A toaster's crumb tray is pulled out by this handle, which also closes the opening that the tray slides through. It sits on the tray's flat floor at z 8.9, fixed by two 3 mm rivets at x 64, y ±80, and the tray's edge is at x 70 (x and y from the toaster's centre, z from the worktop). The tray's sides turn up to z 16, with their inner faces at y ±120.6. The opening in the shell runs from y -123.5 to 123.5 and from z 6 to 18, with the shell's outer face at x 74; fingertips may pull with 20 N, the place stays cool enough for ordinary plastics, and we need 150,000 a year.

The handle is a long constant profile, moulded in PP; the place is cool and the load light.

A 1.4 mm thick tongue lies on the tray's floor and takes the rivets in 3.1 mm holes. At 20 N each hole bears 10 / (3.1 x 1.4) = 2.3 MPa.

The front wall is 2 mm thick and stands flush with the shell. It runs from z 6.4 to 17.5, so it fills the opening to within 0.5 mm above and below and hides the tray's edge. At 239 mm long it leaves 4 mm open at each end, where the tray's corners show, so it doesn't yet close the opening. Only the tongue has to lie between the tray's sides, which it clears by 1.1 mm each. The wall and lip stand in front of the tray's edge and must be lengthened to 246 mm, which leaves 0.5 mm at each end; the tongue stays at 239 mm.

A lip along the top juts 6 mm out of the shell. Its underside is 15.5 mm above the worktop, enough for fingertips below while the thumb presses on top.

Nothing is undercut in the vertical pull. The mould's parting line steps up under the lip.

CAD program (CadQuery, mm):

```python
"""Tray handle."""

import cadquery as cq

HALF_W = 74
BASE_TOP = 6
TRAY_Y = 121
TRAY_Z = 8.5
TRAY_T = 0.4
TRAY_TOP = 17
TONGUE_T = 1.4
TRAY_RIVETS = [(64, -80), (64, 80)]

z, x = TRAY_Z + TRAY_T, HALF_W

handle = (
    cq.Workplane("XZ")
    .polyline([
        (x - 16, z),
        (x - 2.2, z),
        (x - 2.1, BASE_TOP + 0.4),
        (x - 0.1, BASE_TOP + 0.4),
        (x, TRAY_TOP - 1.5),
        (x + 6, TRAY_TOP - 1.5),
        (x + 6, TRAY_TOP + 0.5),
        (x - 2, TRAY_TOP + 0.5),
        (x - 2.1, z + TONGUE_T),
        (x - 16, z + TONGUE_T),
    ])
    .close()
    .extrude((2 * TRAY_Y - 3) / 2, both=True)
)

for corner, radius in [
    ((x + 6, 0, TRAY_TOP + 0.5), 0.6),
    ((x - 2, 0, TRAY_TOP + 0.5), 1),
    ((x - 2.1, 0, z + TONGUE_T), 0.4),
]:
    handle = handle.edges(cq.selectors.NearestToPointSelector(corner)).fillet(radius)

rivet_holes = cq.Workplane("XY").pushPoints(TRAY_RIVETS).circle(3.1 / 2).extrude(50)

result = handle.cut(rivet_holes)
```
